Carries a robot's wrist. Datum: wrist centre; the roll axis runs back from it.

- Rear: roll reducer, face 834 mm back, 170 mm across, eight M8 threads on a 150 mm circle and an 8 mm pin at 75 mm radius. Its screws go in from the wrist's side.
- Wrist body: 120 mm wide, turns ±125° between two supports. Its round nose, 144 mm across, runs from 124 to 146 mm out.
- One support holds a reducer (86 mm body, ten M5 on 96 mm, flange seat 75 mm from the centre), the other a bearing 100 × 10 mm and a seal 95 × 8 mm, which start 73 and 64 mm from it, in line within 0.08 mm.
- Wrist motor: 60 mm square, 147 long, across the arm 290 mm back; a belt runs on the reducer's side.
- Four leads enter along the roll axis, through a 27 mm tube.
- Also carried: the motor's sliding plate (four M5, 84 × 20 mm apart) and its tension block (two M4), a cover on each side (ten M4 each) and, opposite the belt, three lead clamps and a coupling (one M4 each). Pins of 8 mm set the zero of roll and bend.
- Bending at most 1,960 N m, torsion 339 N m. Every kilogram loads the elbow.
- Oil mist; 300 a year.

A light, hollow, nearly metre-long shape at 300 a year points to a sand casting in A356, with one core along the tube and one in the fork.

The tube has 7 mm walls. At its slimmest it is about 104 × 106 mm, with a section modulus near 48.5 cm³, so 1,960 N m gives 40 MPa. Toward the fork it grows to hold the motor.

The fork's gap is 124 mm, 2 mm clear on each side of the wrist body. It runs 140 mm back from the bend axis, where the nose at 125° passes its edge with about 2 mm to spare. The cheeks are faced at 88 mm from the centre for covers, and bored for reducer, bearing and seal. Pockets behind the bend axis thin them to 8 mm. A window on the belt's side lets the motor in, and one opposite gives access to the leads.

No tool reaches the rear screws from inside. Each sits in its own notch, milled from the nearest side, whose flat end wall is the seat, 18 mm from the joint. A 170 mm recess, 3 deep, centres the reducer.

The part in CadQuery (millimetres):

```python
"""Forearm."""

import math
import cadquery as cq

FOREARM = 1135
STOCK, DRAFT, LEAD_IN = 3, 1.5, 0.5
ZERO_PIN = 8
COARSE = {3: 0.5, 4: 0.7, 5: 0.8, 6: 1, 8: 1.25, 10: 1.5, 12: 1.75, 16: 2, 20: 2.5}
CLEAR = {3: 3.4, 4: 4.5, 5: 5.5, 6: 6.6, 8: 9, 10: 11, 12: 13.5, 16: 18}


def ring(d, n, start=0.0, centre=(0, 0)):
    return [(centre[0] + d / 2 * math.cos(a), centre[1] + d / 2 * math.sin(a)) for a in (math.radians(start + 360 * k / n) for k in range(n))]


def polar(r, angle):
    return ring(2 * r, 1, angle)[0]


def grid(xs, ys):
    return [(x, y) for x in xs for y in ys]


def both(v, about=0):
    return about - v, about + v


def up(z, x=0, y=0):
    return cq.Plane((x, y, z), (1, 0, 0), (0, 0, 1))


def down(z, x=0, y=0):
    return cq.Plane((x, y, z), (1, 0, 0), (0, 0, -1))


def ahead(x, y=0):
    return cq.Plane((x, y, 0), (0, 1, 0), (1, 0, 0))


def behind(x, y=0):
    return cq.Plane((x, y, 0), (0, 1, 0), (-1, 0, 0))


CENTRE = [(0, 0)]
DOWEL = 8
WAVE4_D = 170
WAVE4_OUT_HOLES = ring(150, 8, 22.5)
WAVE4_DOWEL = [polar(75, 0)]
WAVE_BODY = 86
WAVE_FLANGE = 107
WAVE_FRONT = 26
WAVE_CASE_HOLES = ring(96, 10, 18)
WAVE_PILOT = 3
ALLOY_WALL = 7
WAVE4_FACE = 301
ZERO4_X = (284, 310)
ROOT_X = WAVE4_FACE - FOREARM
ROOT_R = 88
ROOT_SEAT = 18
ROOT_BORE = 60
ROOT_MOUTH = 80
ROOT_NOTCH = (44, 24, 8)  # long, wide, and how far its floor lies under the screw; milled from the side, for a flat seat
FORE_ROWS = [(-806, -64, 64, -64, 64, 2, 0), (-740, -58, 58, -58, 58, 2, 0), (-620, -52, 52, -53, 53, 2, 0), (-500, -53, 53, -56, 56, 2.1, 0), (-400, -56, 56, -68, 68, 2.6, 0),
             (-300, -60, 60, -78, 78, 3.1, 0), (-200, -65, 65, -81, 81, 3.4, 0), (-120, -68, 68, -83, 83, 3.6, 0), (-40, -62, 62, -80, 80, 3.6, 0)]
FORK_GAP, PAD_W, CROTCH = 62, 88, -140
COVER_OUTLINE = [(-318, 0, 43), (0, 0, 86)]
COVER_SCREWS = [(x, s * y) for x, y in ((-346, 23), (-215, 50), (-105, 65), (30, 73), (73, 30)) for s in (1, -1)]
TUBE_BOSS, TUBE_BOSS_W, DRAIN_PLUG_AT = (-380, -18, 12), 78, (-72, -76, 76)  # the round boss behind the near cover; the plug that drains the belt's room
WAVE5_FACE = 49
BELT_SPAN = 290
PLATE5_SLOTS = grid(both(42), both(10))
NEAR_WINDOW, FAR_WINDOW, FAR_WINDOW_X = (68, 66, 6), (148, 56, 20), -247
TENSION_X = -222
TENSION_SCREWS = [(0, -9), (0, 9)]
BEARING5 = (80, 100, 10)
BEARING5_W = 73
SEAL5, SEAL5_W, BEARING5_FLOAT = (80, 95, 8), 64, 0.5
LEAD_TAB = 10
LOOP_OUTER = (65, 59)
LOOP_LANE = 12
LOOP_CLAMP_X, COUPLING_X, FEED_CLAMP_X, MOTOR5_CLAMP = -46, -122, -152, (-160, -26)  # the first three lie along WAY_IN, a slanted lane on the cheek opposite the belt; the last is the x and y of the clamp for the wrist motor's leads


def tangents(circles):
    """A taut band round circles (x, y, r), anticlockwise. For each: where it runs on, its middle, where it runs off."""
    ways = []
    for (x0, y0, r0), (x1, y1, r1) in zip(circles, [*circles[1:], circles[0]]):
        ways.append(math.atan2(y1 - y0, x1 - x0) + math.asin((r0 - r1) / math.hypot(x1 - x0, y1 - y0)))
    arcs = []
    for k, (x, y, r) in enumerate(circles):
        turn = (ways[k] - ways[k - 1]) % math.tau
        arcs.append([(x + r * math.sin(a), y - r * math.cos(a)) for a in (ways[k - 1], ways[k - 1] + turn / 2, ways[k])])
    return arcs


def inset(circles, by):
    return [(x, y, r - by) for x, y, r in circles]


def oblong(wide, high, r, at=(0, 0)):
    return [(at[0] + sx * (wide / 2 - r), at[1] + sy * (high / 2 - r), r) for sx, sy in ((1, 1), (-1, 1), (-1, -1), (1, -1))]


def band(plane, circles):
    arcs = tangents(circles)
    wire = cq.Workplane(plane).moveTo(*arcs[-1][2])
    for start, middle, end in arcs:
        wire = wire.lineTo(*start).threePointArc(middle, end)
    return wire.close()


def drafted(circles, parting, *ends, draft=DRAFT):
    """An outline at the parting, drawn with draft to one end or both."""
    levels = sorted([(parting, 0), *((z, abs(z - parting) * math.tan(math.radians(draft))) for z in ends)])
    return cq.Workplane(obj=cq.Solid.makeLoft([band(up(z), inset(circles, by)).val() for z, by in levels], True))


def turned(plane, profile, points=CENTRE):
    """Bodies of revolution about the plane's normal through corners (diameter, z); a third number rounds the corner."""
    face = cq.Sketch().polygon([(p[0] / 2, p[1]) for p in [*profile, profile[0]]])
    for d, z, r in (p for p in profile if len(p) == 3):
        face = face.reset().vertices(cq.selectors.NearestToPointSelector((d / 2, z, 0))).fillet(r)
    body = cq.Workplane("XZ").placeSketch(face.reset()).revolve(360, (0, 0), (0, 1)).val()
    return cq.Workplane(plane).pushPoints(points).eachpoint(lambda at: body.moved(at), True)


def section(x, y0, y1, z0, z1, n, mid, slope):
    """The outline across X at x. n: 2 an ellipse, 3 full, 6 nearly square. Both halves lean in from mid by slope, the draft."""
    y, half, edges = (y0 + y1) / 2, (y1 - y0) / 2, []
    for high in (z1 - mid, z0 - mid):
        lean = min(slope * abs(high), 0.6 * half)
        turns = [k * math.pi / 400 for k in range(401)]
        rise = [abs(math.sin(t)) ** (2 / n) if 0 < k < 400 else 0 for k, t in enumerate(turns)]
        fine = [cq.Vector(x, y + (half - lean * r) * math.copysign(abs(math.cos(t)) ** (2 / n), math.cos(t)), mid + high * r) for t, r in zip(turns, rise)]
        run = [0]
        for a, b in zip(fine, fine[1:]):
            run.append(run[-1] + (b - a).Length)
        points = [fine[0]]
        for k in range(1, 12):
            s = run[-1] * k / 12
            i = sum(r <= s for r in run) - 1
            points.append(fine[i] + (fine[i + 1] - fine[i]) * ((s - run[i]) / (run[i + 1] - run[i])))
        points.append(fine[-1])
        ways = [cq.Vector(0, -lean, way * high).normalized() * (run[-1] / 12) for way in (1, -1)]
        edges.append(cq.Edge.makeSpline(points, tangents=ways, parameters=list(range(13)), scale=False))
    return cq.Wire.assembleEdges(edges)


def even(rows, count=22):
    """Rows at even steps, on curves that pass through the given ones and never overshoot them."""
    steps = [math.hypot(b[0] - a[0], max(abs(v - u) for u, v in zip(a[1:5], b[1:5]))) for a, b in zip(rows, rows[1:])]
    rates = [[(v - u) / h for u, v in zip(a, b)] for a, b, h in zip(rows, rows[1:], steps)]
    slopes = [rates[0], *([2 * p * q / (p + q) if p * q > 0 else 0 for p, q in zip(a, b)] for a, b in zip(rates, rates[1:])), rates[-1]]
    out = []
    for i in range(count):
        s, k = i * sum(steps) / (count - 1), 0
        while k < len(steps) - 1 and s > steps[k]:
            s, k = s - steps[k], k + 1
        t, h = s / steps[k], steps[k]
        out.append([(1 + 2 * t) * (1 - t) ** 2 * a + t * (1 - t) ** 2 * h * p + t * t * (3 - 2 * t) * b + t * t * (t - 1) * h * q
                    for a, b, p, q in zip(rows[k], rows[k + 1], slopes[k], slopes[k + 1])])
    return out


def flowing(rows, wall=0.0):
    """A smooth solid along X through rows (x, y0, y1, z0, z1, n, mid), or with wall the room inside it."""
    if wall:
        near = [(rows[max(k - 1, 0)], rows[min(k + 1, len(rows) - 1)]) for k in range(len(rows))]
        rows = [(r[0], *(r[i] + wall * math.hypot(1, (b[i] - a[i]) / (b[0] - a[0])) * (1 if i % 2 else -1) for i in range(1, 5)), *r[5:]) for r, (a, b) in zip(rows, near)]
    rows = even(rows)
    near = [(rows[max(k - 1, 0)], rows[min(k + 1, len(rows) - 1)]) for k in range(len(rows))]
    steep = [min(math.hypot(1, max(abs(b[1] - a[1]), abs(b[2] - a[2])) / (b[0] - a[0])), 4) for a, b in near]
    return cq.Workplane(obj=cq.Solid.makeLoft([section(*r, math.tan(math.radians(DRAFT)) * s) for r, s in zip(rows, steep)]))


def bore(plane, d, depth, points=CENTRE):
    return cq.Workplane(plane).pushPoints(points).circle(d / 2).extrude(-depth)


def seat(plane, d, depth, points=CENTRE):
    """An H7 bore with a lead-in."""
    return turned(plane, [(0, -depth), (d, -depth), (d, -LEAD_IN), (d + 2 * LEAD_IN, 0), (0, 0)], points)


def blind(plane, points, d, depth, core, deep, over=0):
    """A hole to depth, with its core drilled on to deep and the drill's tip below that."""
    tip = core / 2 / math.tan(math.radians(70))
    return turned(plane, [(0, -deep - tip), (core, -deep), (core, -depth), (d, -depth), (d, over), (0, over)], points)


def tapped(plane, points, size, depth):
    return blind(plane, points, size, depth, size - COARSE[size], depth + 2.5 * COARSE[size])


def reamed(plane, points, d, depth, over=0):
    return blind(plane, points, d, depth, d - 0.2, depth + 1.5, over)


def spot(x, y, angle=0):
    return cq.Location((x, y, 0)) * cq.Location((0, 0, 0), (0, 0, 1), angle)


ROOT_FACE = ROOT_X - WAVE_PILOT
CHEEK_POCKET = oblong(62, 96, 14, (-96, 0))
WAY_IN = spot(0, 0, LOOP_LANE) * spot(0, LOOP_OUTER[0])
CHEEK_CLAMPS = [WAY_IN * spot(LOOP_CLAMP_X, 0, 180), WAY_IN * spot(FEED_CLAMP_X, 0), spot(*MOTOR5_CLAMP, 180)]
COUPLING_SEAT = WAY_IN * spot(COUPLING_X, 0)
LEAD_SCREWS = [(seat_at * spot(0, LEAD_TAB)).toTuple()[0][:2] for seat_at in (*CHEEK_CLAMPS, COUPLING_SEAT)]


def forearm_skin():
    arm = flowing(FORE_ROWS)
    cheeks = drafted(inset(COVER_OUTLINE, -2.5), 0, *both(PAD_W + STOCK))
    shells = [arm.val().Shells()[0], cheeks.val().Shells()[0]]

    def where_they_meet(edge):
        middle = cq.Vertex.makeVertex(*edge.positionAt(0.5).toTuple())
        return all(shell.distance(middle) < 0.01 for shell in shells)

    skin = arm.union(cheeks).edges().filter(where_they_meet).fillet(16)
    x, y, r = TUBE_BOSS
    skin = skin.union(turned(up(TUBE_BOSS_W - 16, x, y), [(0, 0), (2 * r, 0), (2 * (r - 16 * math.tan(math.radians(5))), 16, 3), (0, 16)]))
    skin = skin.union(turned(ahead(ROOT_X), [(0, -WAVE_PILOT - STOCK - 2), (2 * ROOT_R, -WAVE_PILOT - 2), (2 * ROOT_R, 24, 10), (140, 42, 30), (122, 62), (0, 62)]))
    for way in (1, -1):  # lightening pockets
        skin = skin.cut(drafted(CHEEK_POCKET, way * (PAD_W + STOCK + 1), way * (FORK_GAP + ALLOY_WALL + 1), draft=3))
    return skin


def forearm_room():
    end = CROTCH - ALLOY_WALL - 1
    return (
        flowing(FORE_ROWS, ALLOY_WALL)
        .cut(cq.Workplane("XY", origin=(end, 0, 0)).box(-end, 200, 200, centered=(False, True, True)))
        .cut(cq.Workplane("XY", origin=(CROTCH - 7, 0, 0)).circle(24).extrude(100, both=True))
        .union(turned(ahead(ROOT_X), [(0, -12), (ROOT_MOUTH, -12), (ROOT_MOUTH, 2), (ROOT_BORE, 12), (ROOT_BORE, 16), (104, 22), (106, 34), (0, 34)]))
        .union(band(up(30), oblong(*NEAR_WINDOW, (-BELT_SPAN, 0))).extrude(PAD_W + STOCK + 1 - 30))
        .union(band(down(-30), oblong(*FAR_WINDOW, (FAR_WINDOW_X, 0))).extrude(PAD_W + STOCK + 1 - 30))
    )


def forearm_fork():
    """The gap between the cheeks and their bores, as cored."""
    slot = band("XZ", oblong(300, 2 * FORK_GAP, 16, (CROTCH + 150, 0))).extrude(100, both=True)
    return slot.union(cq.Workplane("XY").circle(WAVE_BODY / 2 - STOCK).extrude(PAD_W + STOCK + 1, both=True))


def root_notch(y, w):
    """The recess for a root screw; it opens to the nearest of the four sides, and its end wall is the seat."""
    long, wide, under = ROOT_NOTCH
    out = cq.Vector(0, math.copysign(1, y), 0) if abs(y) > abs(w) else cq.Vector(0, 0, math.copysign(1, w))
    rise = ROOT_R - max(abs(y), abs(w))
    outline = [(4.5, wide / 2 - 4.5, 4.5), (4.5, 4.5 - wide / 2, 4.5), (long - 10, 0, 10)]
    return band(cq.Plane(cq.Vector(ROOT_X + ROOT_SEAT, y, w) + out * rise, (1, 0, 0), out), outline).extrude(-rise - under)


DRAIN_SEAT = cq.Plane(DRAIN_PLUG_AT, (1, 0, 0), (0, -1, 0))

forearm = forearm_skin().cut(forearm_room()).cut(forearm_fork())

# near cheek: cover face, reducer 5, near cover, motor 5 plate, tension block
forearm = (
    forearm.cut(band(up(PAD_W), inset(COVER_OUTLINE, -12)).extrude(STOCK + 1))
    .cut(bore(up(PAD_W), WAVE_FLANGE + 3, PAD_W - WAVE5_FACE - WAVE_FRONT))
    .cut(seat(up(WAVE5_FACE + WAVE_FRONT), WAVE_BODY, WAVE5_FACE + WAVE_FRONT - FORK_GAP))
    .cut(bore(up(WAVE5_FACE + WAVE_FRONT), 5, WAVE5_FACE + WAVE_FRONT - FORK_GAP, WAVE_CASE_HOLES))
    .cut(tapped(up(PAD_W), COVER_SCREWS, 4, 11))
    .cut(tapped(up(PAD_W, -BELT_SPAN), PLATE5_SLOTS, 5, 12))
    .cut(tapped(up(PAD_W, TENSION_X), TENSION_SCREWS, 4, 10))
)

# far cheek: cover face, support bearing, lip seal, journal clearance, far cover, lead clamps and coupling
forearm = (
    forearm.cut(band(down(-PAD_W), inset(COVER_OUTLINE, -12)).extrude(STOCK + 1))
    .cut(seat(down(-PAD_W), BEARING5[1], PAD_W - BEARING5_W + BEARING5_FLOAT))
    .cut(seat(down(BEARING5_FLOAT - BEARING5_W), SEAL5[1], BEARING5_W - BEARING5_FLOAT - SEAL5_W))
    .cut(bore(down(-SEAL5_W), SEAL5[0] + 8, SEAL5_W - FORK_GAP))
    .cut(tapped(down(-PAD_W), COVER_SCREWS, 4, 11))
    .cut(tapped(down(-PAD_W), LEAD_SCREWS, 4, 11))
)

# root: face, reducer 4 pilot, root screws, root dowel, root screw seats
forearm = (
    forearm.cut(cq.Workplane(behind(ROOT_FACE)).circle(ROOT_R + 11).extrude(2 * STOCK))
    .cut(seat(behind(ROOT_FACE), WAVE4_D, WAVE_PILOT))
    .cut(bore(behind(ROOT_X), CLEAR[8], ROOT_SEAT, WAVE4_OUT_HOLES))
    .cut(seat(behind(ROOT_X), DOWEL, 11, WAVE4_DOWEL))
)
for p in WAVE4_OUT_HOLES:
    forearm = forearm.cut(root_notch(*p))

# drain plug and its seat, drain, zero holes 4 and 5
forearm = (
    forearm.cut(cq.Workplane(DRAIN_SEAT).circle(9).extrude(4))
    .cut(tapped(DRAIN_SEAT, CENTRE, 10, 13))
    .cut(bore(DRAIN_SEAT, 6, 34))
    .cut(reamed(down(-ROOT_R, ZERO4_X[1] - FOREARM), CENTRE, ZERO_PIN, 10))
    .cut(reamed(cq.Plane((0, -COVER_OUTLINE[1][2], -(FORK_GAP + PAD_W) / 2), (1, 0, 0), (0, -1, 0)), CENTRE, ZERO_PIN, 12, over=2))
)

result = forearm
```
